Between a patrol robot's top cover and its right side lies a sloping band of bodywork: this part. Sizes are for its underside, with x rearward from the axle, y right of the middle and z above the floor.

- Inner edge at y = 206, through x, z: −212, 213; −212, 285; −22.5, 468; 570, 468. The top cover stops 0.6 short of it.
- Outer edge at y = 262, through −160, 213; −160, 268.5; −3, 420; 570, 420. A 2 mm aluminium trim is joined there for good.
- A welded steel flange lies flat beneath. Its M4 threads at y = 218 are at z = 250 on the nose, 53 and 206 up the slope, and x = 62, 265 and 468. Sizes up the slope run along the inner edge from its corner at z = 285, not from the askew fold. The M4 threads may be 0.5 off.
- Marker lamp: 85 up the slope, y = 234, two M3 threads 48 apart along the slope, and a lead between them. Beneath it the flange has an opening, 66 along the slope by 18 across, for the screws and the lead.
- Rain and sun; 120 a year.

Both edges are straight between corners, so the band can be three flat facets folded on two lines. That suits a laser and a press brake, where a pressed panel would need a tool that 120 a year can't repay. I use 2 mm 5052-H32, which bends without cracking and welds to the trim.

The deck facet drops 48 over 56 mm, a fall of 41°. The fold lines run askew across the strip, so the blank is developed flat and its bend lines are marked from that. The inside radius of 34 gives soft corners.

Six 5.2 mm holes let M4 screws move 0.6 mm any way, which covers the flange's scatter. The lamp is screwed from beneath through two 3.4 mm holes, and its lead passes a 9 mm hole between them.

CAD program (build123d, mm):

```python
"""Right shoulder."""

import math
from functools import cache
from build123d import *

CLEAR = {3: 3.4, 4: 4.5, 5: 5.5, 6: 6.6, 8: 9}
COVER_HOLE = 5.2  # for M4, with room for the welded frame's scatter
SKIN = 2
NOSE_X, NOSE_Z, KNEE_Z, SLOPE = -212, 213, 285, 44
DECK_Z = 468
REAR_X = 570
SEAM_Y, EDGE_Y = 206, 262  # the shoulders run from the seam out to the edge
DROPS = (52, 48, 48)  # how far the edge lies below nose, slope and deck
SHOULDER_R = 34
NOSE, RAMP, DECK = 0, 1, 2
SHOULDER_SCREW_Y = 218
SHOULDER_SCREWS = [(NOSE, 250), (RAMP, 53), (RAMP, 206), (DECK, 62), (DECK, 265), (DECK, 468)]
MARKER_S = 85
MARKER_Y = 234
MARKER_PITCH = 48
SIDES = (-1, 1)


def lifted(places, by):
    return [p * Pos(0, 0, by) for p in places]


def drill(places, d, depth):
    with Locations(*places):
        Hole(d / 2, depth)


def inset(points, by):
    """An open line with each of its edges moved to the right by its own distance."""
    points = [Vector(p) for p in points]
    ways = [(b - a).normalized() for a, b in zip(points, points[1:])]
    moved = [p + Vector(w.Y, -w.X) * d for p, w, d in zip(points, ways, by)]
    corners = [p + u * ((q - p).cross(w).Z / u.cross(w).Z) for p, u, q, w in zip(moved, ways, moved[1:], ways[1:])]
    return [(p.X, p.Y) for p in (moved[0], *corners, points[-1] + moved[-1] - points[-2])]


def folded(rows, t, r):
    """A sheet folded on lines that need not be parallel. rows: its first edge, the folds and its last edge, on the inner face."""
    rows = [[Vector(p) for p in row] for row in rows]
    normals = [(b[0] - a[0]).cross(a[1] - a[0]).normalized() for a, b in zip(rows, rows[1:])]
    starts, ends, solids = [rows[0]], [], []
    for before, row, after, n0, n1 in zip(rows, rows[1:], rows[2:], normals, normals[1:]):
        axis, angle = (row[1] - row[0]).normalized(), n0.get_angle(n1)
        back, u0, u1 = r * math.tan(math.radians(angle / 2)), axis.cross(n0), axis.cross(n1)
        ends.append([p - (p - q) * back / (p - q).dot(u0) for p, q in zip(row, before)])
        starts.append([p + (q - p) * back / (q - p).dot(u1) for p, q in zip(row, after)])
        far = (row[1] - row[0]).length
        bend = Plane(row[0] - u0 * back - n0 * r - axis * far, n0, axis)
        bend = Solid.make_cylinder(r + t, 3 * far, bend, angle) - Solid.make_cylinder(r, 3 * far, bend)
        for p, q, way in zip(ends[-1], starts[-1], (1, -1)):
            p, q = p + n0 * t, q + n1 * t
            across = (q - p).cross(n0 + n1)
            bend = bend.split(Plane(p, z_dir=across * way * across.dot(axis)))
        solids.append(bend)
    for a, b, n in zip(starts, [*ends, rows[-1]], normals):
        solids.append(Solid.extrude(Face(Wire.make_polygon([a[0], b[0], b[1], a[1]])), n * t))
    return solids[0].fuse(*solids[1:], tol=1e-5).clean()


BROW_X = NOSE_X + (DECK_Z - KNEE_Z) / math.tan(math.radians(SLOPE))
PROFILE = [(NOSE_X, NOSE_Z), (NOSE_X, KNEE_Z), (BROW_X, DECK_Z), (REAR_X, DECK_Z)]
FACETS = [Pos(NOSE_X, 0, 0) * Rot(0, -90, 0), Pos(NOSE_X, 0, KNEE_Z) * Rot(0, -SLOPE, 0), Pos(0, 0, DECK_Z)]


def on_cover(facet, s, y, lift=0):
    """A place on the cover's underside, s along a facet; z looks out."""
    if abs(y) <= SEAM_Y:
        return FACETS[facet] * Pos(s, y, lift)
    fall, side = DROPS[facet] / (EDGE_Y - SEAM_Y), math.copysign(1, y)
    return FACETS[facet] * Pos(s, y, -fall * (abs(y) - SEAM_Y)) * Rot(-side * math.degrees(math.atan(fall)), 0, 0) * Pos(0, 0, lift)


def within(place, places):
    return [place * p for p in places]


def pair(pitch, z=0):
    return [Pos(k * pitch / 2, 0, z) for k in SIDES]


def shoulder_holes(side):
    return [on_cover(k, s, side * SHOULDER_SCREW_Y) for k, s in SHOULDER_SCREWS]


MARKERS = [on_cover(RAMP, MARKER_S, side * MARKER_Y, SKIN) for side in SIDES]


@cache
def make_right_shoulder():
    rows = [((a, SEAM_Y, b), (c, EDGE_Y, d)) for (a, b), (c, d) in zip(PROFILE, inset(PROFILE, DROPS))]
    with BuildPart() as shoulder:
        add(folded(rows, SKIN, SHOULDER_R))
        drill(lifted(shoulder_holes(1), SKIN), COVER_HOLE, SKIN)
        drill(within(MARKERS[1], pair(MARKER_PITCH)), CLEAR[3], SKIN)
        drill(MARKERS[1:], 9, SKIN)
    return shoulder.part


result = make_right_shoulder()
```
